Body fluid and gas must not creep up the shaft of a single-use surgical instrument where its six drive cords pass. Design the seal.

- Seat: a bore in the end of a steel spigot, Ø2.10 mm with two flats 1.70 apart (normal to y) and corners of R0.425. It is 1.2 deep, with a 0.08 lead-in.
- Cords: braided polyethylene, Ø0.12, taut and parallel to the bore. Seen from the shaft into the bore's mouth, with x to the right and y up from its centre, three lie at (x, y) = (−0.12, 0.56), (0.56, 0.395) and (0.78, 0.395); the others repeat them after half a turn.
- The cords slide up to 2 mm each way and must not be gripped hard.
- Pressure: 3 kPa.
- Fitting: threaded on the cords, slid down them and pushed in by hand tool. Nothing may stand out of the bore.
- Gas sterilised; brief contact with body fluid.
- 10,000 a year.

One soft plug can seal the bore and all six cords at once, if the squeeze from the bore also closes the holes. Silicone suits gas sterilising and is soft enough for this, and it is moulded with the holes in place.

The body is 0.1 larger a side than its bore: Ø2.3 and 1.9 across the flats, a squeeze of 9 and 11%. The holes are moulded at the cords' own Ø0.12 and are meant to shut on them once the plug is in. The flats keep the plug from turning against the cords.

The first 0.4 is a tapered nose that starts 0.05 a side larger than the bore. It still enters the 0.08 lead-in, so the plug finds its way in. The plug is 0.95 long when free. Silicone keeps its volume, so the squeeze lengthens it to about 1.14, which the 1.2 deep bore still holds; a plug of 1.0 would fill the bore to its mouth.

The squeeze also draws the holes inward. Moulded where the cords run, the outermost would move by 0.78 × 0.2/2.3 = 0.07 in x and 0.395 × 0.2/1.9 = 0.04 in y. The taut cords do not follow, so each would press on one side of its hole and could leave a gap on the other. The holes are therefore moulded further out, by 2.3/2.1 in x and 1.9/1.7 in y: at (−0.13, 0.63), (0.61, 0.44) and (0.85, 0.44), and the same after half a turn. The squeeze brings them in to the cords. From a nose that starts smaller than the bore the outermost holes would break out; this one leaves 0.08 outside them.

The nose is squeezed less than the body, so at its end the holes stay up to 0.04 outside the cords. The sealing is left to the 0.55 of full section behind it.

The web between two neighbouring cords is 0.22 − 0.12 = 0.10. At the nose's end only 0.08 is left outside the outer holes. Fluid can also creep between the fibres of the braid, which the plug only presses from outside. Leakage and drag on the cords are still to be tested.

The part in CadQuery (millimetres):

```python
"""Tendon seal: z = 0 at the nose's end, z toward the bore's mouth."""

import math

import cadquery as cq

BODY_D = 3.0
PIVOT_PLAY = 0.03
EDGE = 0.05  # lead-ins and softened edges
THROUGH = 4 * BODY_D  # a cut that clears any piece
TENDON_D = 0.12
PITCH_BORE = 0.7
PITCH_PIN_D = PITCH_BORE - PIVOT_PLAY
BOSS_R = 0.5
SEAL_BORE = 2.1
SEAL_FLATS = 1.7
PITCH_LANE, SHUT_LANE, OPEN_LANE = 0.12, 0.56, 0.78  # x of the strands
JAW_STRAND_Y = (PITCH_PIN_D + TENDON_D) / 2
PITCH_STRAND_Y = BOSS_R + TENDON_D / 2
STRANDS = [(-PITCH_LANE, PITCH_STRAND_Y), (SHUT_LANE, JAW_STRAND_Y), (OPEN_LANE, JAW_STRAND_Y)]  # and the same after half a turn
SEAL_H, SEAL_NOSE, SEAL_SQUEEZE = 0.95, 0.4, 0.1  # squeeze a side: 9% on the round, 11% on the flats
SPREAD_X, SPREAD_Y = 1 + 2 * SEAL_SQUEEZE / SEAL_BORE, 1 + 2 * SEAL_SQUEEZE / SEAL_FLATS
HOLES = [(x * SPREAD_X, y * SPREAD_Y) for x, y in STRANDS]  # in the free plug; the squeeze draws them in to the strands
HALF_TURNS = [1, -1]  # sign of x and y


def seal_sketch(z, grow=0):
    """Section of the seal's bore, larger by grow a side."""
    round_r, flat_y = SEAL_BORE / 2 + grow, SEAL_FLATS / 2 + grow
    corner_r = SEAL_FLATS / 4 + grow
    # centre of the corner's arc, then where that arc meets the round
    cy = flat_y - corner_r
    cx = math.sqrt((round_r - corner_r) ** 2 - cy**2)
    tx, ty = (c * round_r / (round_r - corner_r) for c in (cx, cy))
    # middle of the corner's arc
    angle = (math.atan2(cy, cx) + math.pi / 2) / 2
    mx, my = cx + corner_r * math.cos(angle), cy + corner_r * math.sin(angle)
    return (
        cq.Workplane("XY", origin=(0, 0, z))
        .moveTo(-cx, flat_y)
        .lineTo(cx, flat_y)
        .threePointArc((mx, my), (tx, ty))
        .threePointArc((round_r, 0), (tx, -ty))
        .threePointArc((mx, -my), (cx, -flat_y))
        .lineTo(-cx, -flat_y)
        .threePointArc((-mx, -my), (-tx, -ty))
        .threePointArc((-round_r, 0), (-tx, ty))
        .threePointArc((-mx, my), (-cx, flat_y))
        .close()
    )


# Silicone plug, drawn free, that keeps gas and fluid out of the shaft. Its nose is larger than the bore, but enters the bore's lead-in
nose, body = seal_sketch(0, EDGE), seal_sketch(SEAL_NOSE, SEAL_SQUEEZE)
taper = cq.Workplane(obj=cq.Solid.makeLoft([nose.val(), body.val()]))
tendons = (
    cq.Workplane("XY")
    .pushPoints([(half * x, half * y) for half in HALF_TURNS for x, y in HOLES])
    .circle(TENDON_D / 2)
    .extrude(THROUGH / 2, both=True)
)
seal = body.extrude(SEAL_H - SEAL_NOSE).union(taper).cut(tendons)

result = seal
```
